In a floor pump, a loose rubber ball serves as the check valve at the bottom of a round well. This part keeps the ball over its seat and limits its lift.
- Datum: the well's rim, on its axis. The well is 26.9 mm across at the rim and 8.7 mm deep; the rim is 31.4 mm across outside.
- Ball: 6 mm, its centre 7.0 mm below datum when seated; it needs 1.5 mm of lift.
- An O-ring 31 x 2 lies round the rim in a step that is open at the top and needs an upper side.
- A tube of 34.6 mm bore, the lower end of the pump's air reservoir, surrounds the rim; its ribs pass 1.6 mm above datum and can hold the part down.
- Air flows up past the ball and through the part into the reservoir, and back to a 3.5 mm outlet in the well's floor, 8.5 mm off the axis.
- It must lift out for cleaning.
- Yearly need: 200,000.

Pressure is equal on both sides, so the part carries only the knocks of a light ball. Polypropylene is enough, moulded in one piece and gated in the middle of its top.

It is a lid 34.2 mm across and 1.5 mm thick that lies on the rim and forms the upper side of the O-ring's groove. The ribs above leave it 0.1 mm, so it needs no fastening and lifts out. A short skirt centres it in the well.

A pin under the middle ends 2.5 mm below the rim. The seated ball's top is at 4.0 mm, which gives the 1.5 mm of lift. Four fins stand 0.2 mm clear of the ball and keep it over the seat, since the well is far wider than the ball. They end 0.4 mm above the floor and inside the outlet. Four 4 mm holes, 50 mm² in all, let the air through.

CAD program (CadQuery, mm):

```python
"""Ball retainer. A loose lid on the well, which also closes the O-ring's groove. The reservoir's ribs keep it down."""

from math import sqrt
import cadquery as cq

DRAFT = 1  # degrees; the long fins have half of it
DECK = 8
GROOVE_W = 2.7
WELL_D = 26.9
WELL_STEP = 14
BALL_D, BALL_LIFT, SEAT_APEX, RETAINER_T = 6, 1.5, 5.5, 1.5
BALL_Z, WELL_TOP = SEAT_APEX + BALL_D / sqrt(2), WELL_STEP + GROOVE_W
TANK_BORE = 34.6

r, rim, stop = TANK_BORE / 2 - 0.2, WELL_D / 2 - 0.15, BALL_Z + BALL_LIFT + BALL_D / 2 - WELL_TOP
retainer = (
    cq.Workplane("XZ")
    .polyline([(0, stop), (1.2, stop), (1.3, 0), (rim - 1.6, 0), (rim - 1.5, -2), (rim - 0.2, -2), (rim, 0), (r, 0), (r - 0.1, RETAINER_T), (0, RETAINER_T)])
    .close()
    .revolve(360, (0, 0, 0), (0, 1, 0))
)

# four fins guide the ball and let the air round it
fins = (
    cq.Workplane("XY")
    .polarArray(BALL_D / 2 + 0.2 + 3.5 / 2, 45, 360, 4)
    .rect(3.5, 1.5)
    .extrude(DECK + 0.4 - WELL_TOP, taper=DRAFT / 2)
)

result = (
    retainer.union(fins)
    .copyWorkplane(cq.Workplane("XY", origin=(0, 0, RETAINER_T)))
    .polarArray(8.5, 0, 360, 4)
    .hole(4)
)
```
